Turning this ring sets a reagent pump's dose, because it stops the rising piston. Z 0 is the sleeve's rim; the spout is at 180°.

The sleeve has a 31.8 bore with a 33.2 groove, Z −11.4 to −8.9. Its window, Z −7.8 to −1.8 at 180°, shows 46 settings, 7.2° apart, 0.2 ml each. A sleeve rib at 90°, 1.8 wide and from radius 14.5 outward, ends at Z −11.7 and should limit the turn to 326°. A second rib, at 270°, ends at Z −15.3, and the ring must pass over it.

Inside, a stair rises with up to 40 N: treads 7.2° wide, 0.995 apart, between radius 11.7 and 13.3. It may twist 1.6°. At 1 ml only four treads remain.

Two 2 mm balls under 2 mm coils click on the rim at radius 16.5, 0° and 180°. A grip ring snaps on above, its 30.6 mm lip at Z 7.2 to 8; four gaps in it, 18.2 mm wide at the foot and 16.8 at the top, take torque. The knob's 26 mm skirt comes down to Z 3.1. 8,000 a year.

The stop decides this part. To stay clear of the next riser when the stair twists by 1.6°, it stands 3.5° from it, and 3.7° of each tread is left to bear. From radius 12 to 13.3 that is about 1 mm². One tread would take 40 N at some 40 MPa, too much for PP. So the stop has six steps that match the stair; with four bearing, at 1 ml, the pressure is about 10 MPa.

The ring is moulded in PP, which lets its sloped lower bead, 33 mm across, spring through the sleeve's bore into the groove. A second bead on top holds the grip ring, and four dogs take its torque.

Two pockets, 2.2 to 2.3 mm wide, guide balls and coils. A tab hangs 3.7 mm below the stop and meets the sleeve's rib at both ends of the turn.

Ten long ticks mark whole millilitres and 36 short ones the steps between. Figures are still to be added.

The model, in build123d:

```python
"""Scale ring. Z 0 lies 0.3 mm above the sleeve's rim."""

from math import asin, degrees, pi
from build123d import *

DRAFT, TAPER = 0.01, 0.5  # on moulded walls, as a slope and in degrees
CUT = Mode.SUBTRACT
WINDOW_Z = 296.5
RING_Z = 304.6
RING_TOP = 313
FOOT_Z = 236
STOP_Z = 293
BORE = 16
WEB_TOP = FOOT_Z - 1.5
STEP = 200 / (pi * BORE**2 / 4)  # rise of a tread: 0.2 ml
CLICKS, SETTINGS, STOP_STEPS = 50, 46, 6
CLICK = 360 / CLICKS
DIAL_TURN, SLACK, MARGIN = (SETTINGS - 1) * CLICK, 1, 3.5  # degrees: all clicks, travel past the end ones, stop to the next riser
STOP_R = 12
RIB_DRAFT = 0.007
RIB_R, RIBS = 13.9, {90: 2.6, 270: 1.6}  # guide ribs by angle: unlike widths, so that the stair goes in one way only
RING_R = 19.1
BAND_R = 17.7
SKIRT_R = 15.8
RING_BORE_R = 14.1
BEAD_Z = 295.4
BEAD_R = 16.5
RING_FLANGE = 1
RING_WEB = 1.5
BEAD_FLAT = 15.3
DETENTS = (0, 180)
DETENT_R = 16.5
POCKET_D = 2.15
TAB = 3.7
FLUTES = 24


def spin(*points, start=0, arc=360, mode=Mode.ADD):
    """Revolves an outline of (r, z) about Z; (r, z, R) rounds that corner."""
    with BuildSketch(Plane.XZ.rotated((0, 0, start))) as outline:
        Polygon(*[p[:2] for p in points], align=None)
        for p in points:
            if len(p) == 3:
                fillet(outline.vertices().sort_by_distance(p[:2])[0], p[2])
    return revolve(outline.sketch, Axis.Z, arc, mode=mode)


def ring(r0, r1, z0, z1, **how):
    return spin((r0, z0), (r1, z0), (r1, z1), (r0, z1), **how)


def flute(count, radius, low, high, start=0):
    """Round grooves about Z, whose floor runs from low to high, both (r, z)."""
    way = Vector(high[0] - low[0], 0, high[1] - low[1])
    centre = Vector(low[0], 0, low[1]) + Vector(way.Z, 0, -way.X).normalized() * radius
    with PolarLocations(0, count, start):
        add(Solid.make_cylinder(radius, way.length, Plane(centre, z_dir=way)), mode=CUT)


def pin(at, along, d0, d1, length, mode=Mode.ADD):
    plane = Plane(at, z_dir=along)
    add(Solid.make_cylinder(d0 / 2, length, plane) if d0 == d1 else Solid.make_cone(d0 / 2, d1 / 2, length, plane), mode=mode)


def dogs(play, mode):
    """The four dogs between the two rings, each with one slanted flank."""
    with BuildPart() as dog:
        with BuildSketch(Plane.YZ):
            Polygon((-8.2, 0), (9.8 + play, 0), (9.8 + play, RING_FLANGE), (8.2 + play, 2.7 + play), (-8.2, 2.7 + play), align=None)
        extrude(amount=RING_R + 1, dir=(1, 0, 0))
        ring(BAND_R - play, RING_R - 0.05 + 3 * play, 0, 4, mode=Mode.INTERSECT)
    with PolarLocations(0, 4, -20):
        add(dog.part, mode=mode)


def ring_flutes():
    flute(FLUTES, 10, (RING_R - 0.3, -1), (RING_R - 0.45, 10), start=180 / FLUTES)


low, bead, sill, top = (z - RING_Z for z in (STOP_Z, BEAD_Z, WINDOW_Z, RING_TOP))
seat, stop, rise = top - RING_WEB - 0.2, low + 7, STOP_Z - TAB - WEB_TOP
rib = degrees(asin((RIBS[90] / 2 - RIB_DRAFT * rise) / (RIB_R + DRAFT * rise)))
with BuildPart() as scale_ring:
    spin((RING_BORE_R + 0.08, low), (15.5, low), (BEAD_R, bead - 0.5), (BEAD_R, bead), (SKIRT_R - 0.1, bead), (SKIRT_R, 0), (RING_R, 0), (RING_R, RING_FLANGE),
         (SKIRT_R, RING_FLANGE), (SKIRT_R - 0.1, seat), (15.25, seat), (15.25, top - 0.7), (15.65, top - 0.7), (15.35, top), (RING_BORE_R + 0.15, top), (RING_BORE_R, stop))
    dogs(0, Mode.ADD)
    ring_flutes()
    for j in range(STOP_STEPS):  # stepped stop
        ring(STOP_R, 15, low + j * STEP, stop, start=-MARGIN, arc=(j + 1) * CLICK)
    spin((RING_BORE_R + 0.15, low - TAB), (15.45, low - TAB), (15.5, low), (RING_BORE_R + 0.1, low),  # tab that meets the taller rib
         start=90 + rib + SLACK, arc=360 - DIAL_TURN - 2 * (rib + SLACK))
    with BuildSketch(Plane.XY.offset(RING_FLANGE)):  # two pockets guide the detent balls and their springs
        with PolarLocations(DETENT_R - 0.2, len(DETENTS), DETENTS[0]):
            Rectangle(2, POCKET_D + 2)
    extrude(amount=seat - RING_FLANGE - 0.5, taper=TAPER)
    for angle in DETENTS:
        pin(Vector(DETENT_R, 0, -1).rotate(Axis.Z, angle), (0, 0, 1), POCKET_D, POCKET_D + 2 * DRAFT * (seat + 1), seat + 1, CUT)
    with Locations((0, 0, seat)), PolarLocations(BEAD_FLAT, len(DETENTS), DETENTS[0]):  # the upper bead has a flat over each pocket
        Box(1, 8, top - seat, align=(Align.MIN, Align.CENTER, Align.MIN), mode=CUT)
    for count, length in ((range(0, SETTINGS, 5), 5), ([k for k in range(SETTINGS) if k % 5], 2.5)):  # whole millilitres, and fifths
        with Locations([Rot(0, 0, 180 - k * CLICK) * Pos(SKIRT_R + 0.4, 0, sill + length / 2) for k in count]):
            Box(1, 1, length, rotation=(0, 0, 45), mode=CUT)

result = scale_ring.part
```
